- Under each rotor pod of a 190 g quadcopter, this piece is both lamp glass and landing foot.
- Datum: the rotor axis, x outward along the arm, z up from the ground.
- Pod: flat floor at z 12.2, skirt down to z 6 with a 1.1 mm wall. Skirt outline at z 6: (12.5, ±3.2), (3.5, ±9.9), (-18.5, ±5.8). Toward the arm the skirt arches up, through z 11.8 at x -5.6, and ends at x -6.6; from there inward the pod's floor is bare.
- Two pod screws come up from below at (-8.8, ±7.1): 1.4 mm thread, 2.7 mm head, head seat at z 11.15.
- Lamp board: x 0.4 to 9, y ±5.2, underside at z 7.4; a screw head at (7, 0) reaches down to z 6.2. Its wires run inward just under the pod's floor, at z 11.7 to 12.1.
- Rubber pad at x 5.7: stem 4.8 x 1.9, barb 5.3 x 2.4; it grips a floor of up to 1.2 mm with its underside at z 0.6.
- Worst load: a 1 m fall onto one foot, 1.9 J.
- 400,000 a year.

Light has to pass and a fall has to be survived, so I choose smoked polycarbonate, moulded as a thin cup: sole and arch are 1.05 mm thick, the sides about 1.2 mm. Polycarbonate cracks from sharp inside corners under a blow, so the cup's floor, arch and sides run into each other over a radius of 0.5 mm, and the corners between the sides are rounder still. Only the edges of the two screw lugs, which stand about 0.7 mm above the arch, stay sharp inside the cup; there the screws clamp it to the pod's floor.

The cup stands inside the skirt, with about 0.2 mm of play at the pod's floor, and narrows toward a small sole at z 0.6. All its sides lean, so it leaves the mould freely. Toward the arm its underside arches up to about z 10.4, which leaves just enough height for a wall and the lamp's wires.

Two lugs, 1.05 mm thick, lie between the screw heads and the pod's floor. The pod's own screws therefore hold the cover, and recesses in the cup let heads and screwdriver in. On landing the rim bears on the pod's floor, so an upright push doesn't load the screws.

The slot for the pad is 4.7 x 1.8 mm, 0.1 mm under the stem each way, so that the rubber sits tight below its barb.

CAD program (CadQuery, mm):

```python
"""Light cover."""

import math
import cadquery as cq

SEAM = 18  # the shells meet in this plane
DRAFT = 0.6  # degrees, of the recesses for the screw heads
POD_SEAM = (SEAM, (13.4, 3.7), (1, 11.7), (-19.3, 6.7))
POD_FLOOR = 12.2
POD_SKIRT = 6
POD_LOWER = [POD_SEAM, (POD_FLOOR, (13.1, 3.5), (2.2, 11), (-19, 6.4)), (POD_SKIRT, (12.5, 3.2), (3.5, 9.9), (-18.5, 5.8))]
POD_BULGE = 0.7  # of each side
COVER_LEVELS = [(POD_FLOOR, 1.4), (9, 1.47), (POD_SKIRT, 1.6), (3, 1.95), (1.5, 2.5), (0.6, 3.3)]  # light cover: z, drawn in from the skirt
COVER_ARCH = [(2.8, 0.1), (0.9, 2.4), (-0.4, 6), (-2.2, 8.6), (-5.2, 10), (-10, 10.4), (-20, 10.45)]  # deep enough for a wall and the light wires
COVER_WALL = 1.05
COVER_CORNER_R = 0.5  # inside corners: polycarbonate cracks from sharp ones
PAD_AT = 5.7
PAD_STEM = (4.8, 1.9, 3.2)
SCREW_HEAD_D = 2.7
CLEAR_D = 1.6
POD_SCREWS = [(-8.8, 7.1), (-8.8, -7.1)]
POD_SCREW_Z = POD_FLOOR - COVER_WALL


def slope(degrees):
    return math.tan(math.radians(degrees))


def both_sides(half):
    """A closed outline from its half at positive y."""
    return half + [(x, -y) for x, y in half[::-1]]


def drawn_in(outline, inset):
    """An anticlockwise outline with each side moved inward."""
    corners = [cq.Vector(*p) for p in outline]
    inward = [cq.Vector(0, 0, 1).cross(b - a).normalized() for a, b in zip(corners, corners[1:] + corners[:1])]
    return [p + (m + n) * (inset / (1 + m.dot(n))) for p, m, n in zip(corners, inward[-1:] + inward, inward)]


def post(at, d, free, root):
    """A drafted boss, peg or core hole: d across at the height free, growing toward root."""
    height = abs(root - free)
    return cq.Workplane(
        obj=cq.Solid.makeCone(d / 2, d / 2 + height * slope(DRAFT), height, cq.Vector(*at, free), cq.Vector(0, 0, root - free))
    )


def pod_outline(level, inset, z):
    """One level of the pod: six arcs, drawn in by the inset."""
    corners = drawn_in(both_sides(list(level[1:])), inset)
    outline = cq.Workplane("XY", origin=(0, 0, z)).moveTo(corners[0].x, corners[0].y)
    for corner in corners[1:] + corners[:1]:
        outline = outline.sagittaArc((corner.x, corner.y), -POD_BULGE)
    return outline.close().val()


def under_arch(curve, lift=0.0):
    """All that lies below and behind an arch across the pod."""
    points = [cq.Vector(*p) for p in curve]
    if lift:
        arch = cq.Edge.makeSpline(points)
        tangents = [arch.tangentAt(k / 12) for k in range(13)]
        points = [arch.positionAt(k / 12) + cq.Vector(t.y, -t.x) * lift for k, t in enumerate(tangents)]
    start, end = points[0], points[-1]
    return (
        cq.Workplane("XZ", origin=(0, 15, 0))
        .spline([(p.x, p.y) for p in points])
        .lineTo(-24, end.y)
        .lineTo(-24, -2)
        .lineTo(start.x, -2)
        .close()
        .extrude(30)  # in one go: the arch is then a single face, whose edges can be rounded
    )


def room_outlines(wall):
    """The levels of the room in the cup: each is one smooth curve, which rounds the corners between the six sides."""
    rings = []
    for z, inset in COVER_LEVELS:
        corners = drawn_in(both_sides(list(POD_LOWER[-1][1:])), inset + 1.12 * wall)
        sides = [(a, b - a, (b - a).normalized().cross(cq.Vector(0, 0, 1)) * POD_BULGE) for a, b in zip(corners, corners[1:] + corners[:1])]
        rings.append([a + way * f + out * (4 * f * (1 - f)) + cq.Vector(0, 0, z) for a, way, out in sides for f in (0.15, 0.5, 0.85)])
    steps = [0.0]
    for a, b in zip(rings[0], rings[0][1:] + rings[0][:1]):
        steps.append(steps[-1] + (b - a).Length)
    return [cq.Wire.assembleEdges([cq.Edge.makeSpline(ring, periodic=True, parameters=steps)]) for ring in rings]


def cover_skin(wall):
    """The cup's outside; with a wall, the room in it, its lower edges rounded."""
    outlines = room_outlines(wall) if wall else [pod_outline(POD_LOWER[-1], inset, z) for z, inset in COVER_LEVELS]
    cup = cq.Workplane(obj=cq.Solid.makeLoft(outlines)).cut(under_arch(COVER_ARCH, lift=wall))
    if wall:
        bottom = cq.Workplane("XY").box(60, 60, COVER_LEVELS[-1][0] + wall, centered=(True, True, False))
        cup = cup.cut(bottom)
        cup = cup.edges().filter(lambda edge: edge.BoundingBox().zmax < POD_FLOOR - 0.1).fillet(COVER_CORNER_R)
    return cup


screw_plane = cq.Workplane("XY", origin=(0, 0, POD_SCREW_Z))
lugs = (
    screw_plane.pushPoints([(x, y - math.copysign(0.6, y)) for x, y in POD_SCREWS])
    .slot2D(1.2 + 3.9, 3.9, 90)
    .extrude(COVER_WALL)
)
screw_holes = (
    cq.Workplane("XY", origin=(0, 0, POD_SCREW_Z))
    .pushPoints(POD_SCREWS)
    .circle(CLEAR_D / 2)
    .extrude(COVER_WALL)
)
stem_slot = (
    cq.Workplane("XY")
    .center(PAD_AT, 0)
    .slot2D(PAD_STEM[0] - 0.1, PAD_STEM[1] - 0.1, 90)
    .extrude(PAD_STEM[2])
)

cover = cover_skin(0).cut(cover_skin(COVER_WALL)).union(lugs).cut(screw_holes)
for at in POD_SCREWS:
    cover = cover.cut(post(at, SCREW_HEAD_D + 0.4, POD_SCREW_Z, POD_SKIRT))
cover = cover.cut(stem_slot)

result = cover
```
